This part closes the sides of a toothed-belt drive so that no hand or loose part gets into it. Take as datum the point on the driven screw's axis that is level with the motor side of a 12 mm thick motor plate. Round the screw the belt runs at 57.5 mm radius; the motor's axis lies 145 mm to the rear, adjustable by 3 mm each way, with pulley flanges of 31 mm radius, and the screw's end stands 57 mm out. The motor plate reaches 85 mm either side of the motor's axis. A drive bed lies 70.5 mm below the datum, and a removable lid, to which this part belongs, has its underside 66 mm above. The lid's own flap, with its outer face 3 mm outward of the datum, closes the motor side from 80 mm in front of the screw to 58 mm behind, and is slotted to straddle the screw. Frame tubes leave a well from 100 mm in front to 240 mm behind, 91 mm deep outward. 20 a year.

The guard needs three upright sides round a belt, inside a tight well. One strip of 2 mm DC01, laser-cut and bent twice into a U, gives all three without a corner seam. It is welded under the lid, so the whole guard lifts off in one piece.

The long side is 314 mm, from 80 mm in front of the screw to 234 mm behind. At the front this leaves about 20 mm to the belt. At the rear the leg passes the motor plate's edge with under 2 mm of gap and overlaps its thickness by 6 mm, which closes that corner.

The outer face stands 76 mm out. That is 17 mm clear of the screw's end on the inside and 15 mm clear of the frame tube on the outside. The strip is 134 mm high and ends 2.5 mm above the bed, so it never rests there and the lid seats properly.

CAD program (build123d, mm):

```python
"""Cross guard wall.

x runs outward and y to the rear from the brief's datum; z runs up from the strip's lower edge, 68 mm below that datum.
"""

from build123d import *

UP = (0, 0, 1)
SKIN, BEND_R = 2, 2.5  # sheet thickness and inside bend radius
MOTOR_PLATE_TOP = 66
CROSS_GUARD = (76, -80, 234, -68)


def outline(*points):
    """A closed outline through corners (x, y), or (x, y, radius) where they are rounded."""
    with BuildSketch() as sketch:
        with BuildLine():
            Polyline(*[p[:2] for p in points], close=True)
        make_face()
        for x, y, radius in (p for p in points if len(p) == 3 and p[2]):
            fillet(sketch.vertices().sort_by_distance((x, y, 0))[0], radius)
    return sketch.sketch


def folded(points, t=SKIN, r=BEND_R):
    """The section of a bent sheet: one face runs through the points, the metal lies to its left."""
    points = [Vector(p) for p in points]
    left = [Vector(a.Y - b.Y, b.X - a.X).normalized() for a, b in zip(points, points[1:])]
    face, back = [], []
    for p, m, n in zip(points, left[:1] + left, left + left[-1:]):
        turn, q = m.cross(n).Z, p + (m + n) * (t / (1 + m.dot(n)))
        radii = (0, 0) if abs(turn) < 1e-9 else (r + t, r) if turn > 0 else (r, r + t)
        face.append((p.X, p.Y, radii[0]))
        back.append((q.X, q.Y, radii[1]))
    return outline(*face, *reversed(back))


def holes(points, d):
    with Locations(*points):
        Hole(d / 2)


def plate(sketch, t, *drilled):
    """A flat piece with sets of holes (points, diameter)."""
    with BuildPart() as piece:
        extrude(sketch, t, UP)
        for points, d in drilled:
            holes(points, d)
    return piece.part


depth, front, rear, foot = CROSS_GUARD

result = plate(folded([(6, front), (depth, front), (depth, rear), (6, rear)]), MOTOR_PLATE_TOP - foot)
```
